- Closes the rear of a robot joint's motor, carries the rotor's rear bearing and supports the brake.
- Datum: the motor case's rear face, z = 0, z to the rear.
- Case: bore 94 mm, three M3 threads on 104 mm, first at 60°. The whole unit slides into a 114 mm bore.
- Bearing: 35 x 47 x 7 mm, from z = -3.5 to 3.5, free to slide. A wave spring behind it needs 1.5 mm.
- Brake: seats at z = 7; three M3 spacers on 80 mm, first at 0°; 4.2 Nm.
- Heat sink: two M4 screws at (-4, 42) and (12, 42), seen from the rear; 8 W flows into this part.
- Motor leads leave at 45°, radius 40 mm, in a bundle up to 8 mm thick.
- 2,000 a year.

The cap has to hold a bearing in line with the case and lead heat away, so I turn it from 6061-T6. Spigot and bearing seat share one axis, which keeps the rotor centred in its air gap.

A 93.92 mm spigot, 3.5 mm long, enters the case. The flange is 7 mm thick and 113 mm across, 0.5 mm clear of the housing all round. The bearing seat is 8.5 mm deep: 7 for the bearing and 1.5 for the spring. A 2 mm lip behind it carries the spring and leaves a 40 mm opening for the shaft.

Threads for the brake's spacers and the heat sink go right through, so they use the full 10.5 mm of spigot and flange. Brake torque is small there: 4.2 / (0.04 x 3) = 35 N a spacer. An open slot, 8.5 mm wide, lets the finished motor leads drop in from the side.

CAD program (FreeCAD, mm):

```python
"""Large bearing cap. Z points to the front here: the motor case's rear face is at z = -50, and the brief's y is -Y."""

import math
import FreeCAD as App
import Part
from FreeCAD import Vector

LEAD_IN = 0.5

flange_t = 7
case_d = 114
stator_d = 94
stator_l = 38
shaft_d = 35
lead_notch = 8.5
lead_angle = 45  # where the motor's leads leave the cap
post_pcd = 80

SINK_ASIDE = 4
SINK_SCREWS = [(-8, 42), (8, 42)]
BEARING_RISE, BEARING_WIDTH = 12, 7  # 6807: outside less bore, and width
SEAL_WIDTH = 4
CAP_T, CAP_SPIGOT, CAP_PLAY, SEAT_WALL = 7, 3.5, 0.08, 3.2
SPRING_ROOM = 1.5
BRIM = 3

# Where the parts of the unit lie along its axis
front = flange_t + BRIM
bearing_end = front - SEAL_WIDTH - 2
stator = bearing_end - BEARING_WIDTH - 2
case_end = stator - stator_l - 7
cap_end = case_end - CAP_T


def polar(radius, degrees):
    return radius * math.cos(math.radians(degrees)), radius * math.sin(math.radians(degrees))


def circle_of(pcd, count, first=0):
    return [polar(pcd / 2, first + 360 * k / count) for k in range(count)]


def holes(points, d):
    """Through holes at points of the rear face, whose y is -Y."""
    return [Part.makeCylinder(d / 2, CAP_T + CAP_SPIGOT + 2, Vector(x, -y, cap_end - 1)) for x, y in points]


# Turned body
bearing = (shaft_d + BEARING_RISE + 0.02) / 2  # H7
spigot = (stator_d - CAP_PLAY) / 2
outside = case_d / 2 - 0.5
top = case_end + CAP_SPIGOT
floor = top - BEARING_WIDTH - SPRING_ROOM
section = [
    (bearing, top - LEAD_IN), (bearing + LEAD_IN, top),
    (spigot - LEAD_IN, top), (spigot, top - LEAD_IN),
    (spigot, case_end),
    (outside - 0.3, case_end), (outside, case_end - 0.3),
    (outside, cap_end + LEAD_IN), (outside - LEAD_IN, cap_end),
    (bearing - 3.5, cap_end), (bearing - 3.5, floor), (bearing, floor),
]
profile = Part.makePolygon([Vector(r, 0, z) for r, z in section + section[:1]])
cap = Part.Face(profile).revolve(Vector(0, 0, 0), Vector(0, 0, 1), 360)

# Screw holes
cuts = holes(circle_of((case_d + stator_d) / 2, 3, 60), 3.4)
cuts += holes(circle_of(post_pcd, 3), 3)  # M3
cuts += holes([(x + SINK_ASIDE, y) for x, y in SINK_SCREWS], 4)  # M4

# Notch for the motor's leads, open to the outside
lead_radius = min(stator_d / 2 - 2.5, post_pcd / 2)
notch_end = max(lead_radius, bearing + SEAT_WALL + lead_notch / 2)
r, z = lead_notch / 2, cap_end - 1
a, b = Vector(notch_end, r, z), Vector(notch_end, -r, z)
c, d = Vector(case_d / 2 + 4, -r, z), Vector(case_d / 2 + 4, r, z)
outline = Part.Wire([
    Part.Arc(a, Vector(notch_end - r, 0, z), b).toShape(),
    Part.LineSegment(b, c).toShape(),
    Part.LineSegment(c, d).toShape(),
    Part.LineSegment(d, a).toShape(),
])
notch = Part.Face(outline).extrude(Vector(0, 0, CAP_T + CAP_SPIGOT + 2))
notch.rotate(Vector(0, 0, 0), Vector(0, 0, 1), -lead_angle)
cuts.append(notch)

result = cap.cut(cuts).removeSplitter()
Part.show(result)
```
